The tread of our rover's metal wheel is a thin spring-steel band, 246 mm in diameter and 100 mm wide. Its ends overlap by 13 mm and need to be held together. We want one cross-bar that covers this joint and also digs into the soil.

The band has six 2.6 mm holes through both layers, in one row across it at 18, 31 and 44 mm to each side of its middle. They take 2.5 mm blind or solid rivets; heat would soften the band. The two layers and their gap are 1.45 mm thick.

The wheel must roll at a radius of 127.5 mm here, as it does all round. In a stall the whole push of 314 N can come on this bar alone, from either direction. It works in abrasive soil and against rock. Twelve a year, with no press tool.

A solid bar gives a flat base for the rivets and two edges that bite, one for each direction. It is milled from stainless 304, so it needs no special tool, then tumbled to take off the burrs.

The bar is 100 mm long, the band's full width, and 14 mm wide, so it covers the 13 mm overlap. On a 123 mm radius its flat base stands only 7² / (2 × 123) = 0.2 mm off the band at its edges. It is 4.5 mm high, which gives the 127.5 mm rolling radius.

A channel folded from 0.8 mm sheet would be lighter. If 314 N is spread along the whole tip of one side, its bend sees 314 × 3.7 / (100 × 0.8² / 6) = 109 MPa, about half of what 304 yields at. But a rock can press on one point. Only about 2 × 3.7 = 7.4 mm of the bend then bears the load and sees 314 × 3.7 / (7.4 × 0.8² / 6) = 1470 MPa, seven times what 304 yields at, so the side folds over. The bar is therefore solid, with a 9 mm counterbore at each rivet that lets in a slim riveting nose and leaves 0.8 mm under the rivet's head. Beside a counterbore the bar's side is still 2.5 mm thick. Even if it merely rested on the solid metal at each end of those 9 mm, a rock that presses there would give it 314 × 9 / 4 / (3.7 × 2.5² / 6) = 183 MPa, less than the 210 MPa at which 304 yields.

Six 2.6 mm holes match the band's row. Each rivet then carries 314 / 6 = 52 N if the push is spread evenly. If a rock pushes at one end of the bar, the outermost rivet carries 52 + 314 × 50 × 44 / (2 × (18² + 31² + 44²)) = 160 N, which is 33 MPa in a 2.5 mm rivet.

CAD program (build123d, mm):

```python
"""Seam grouser."""

from build123d import *

ON_FOOT = (Align.CENTER, Align.CENTER, Align.MIN)
CUT = Mode.SUBTRACT

WHEEL_W = 100
GROUSER_W = 14
GROUSER_H = 4.5
GROUSER_T = 0.8  # left under each rivet's head
RIVET_SEAT_D = 9  # counterbore; leaves 2.5 mm of the bar on each side
RIVET_HOLE = 2.6
SEAM_RIVET_Z = sorted(side * z for side in (1, -1) for z in (18, 31, 44))
rivets = SEAM_RIVET_Z

with BuildPart() as piece:
    Box(WHEEL_W, GROUSER_W, GROUSER_H, align=ON_FOOT)
    with Locations(*[(x, 0, GROUSER_T) for x in rivets]):
        Cylinder(RIVET_SEAT_D / 2, GROUSER_H, align=ON_FOOT, mode=CUT)
    with Locations(*[(x, 0) for x in rivets]):
        Hole(RIVET_HOLE / 2)

result = piece.part
```
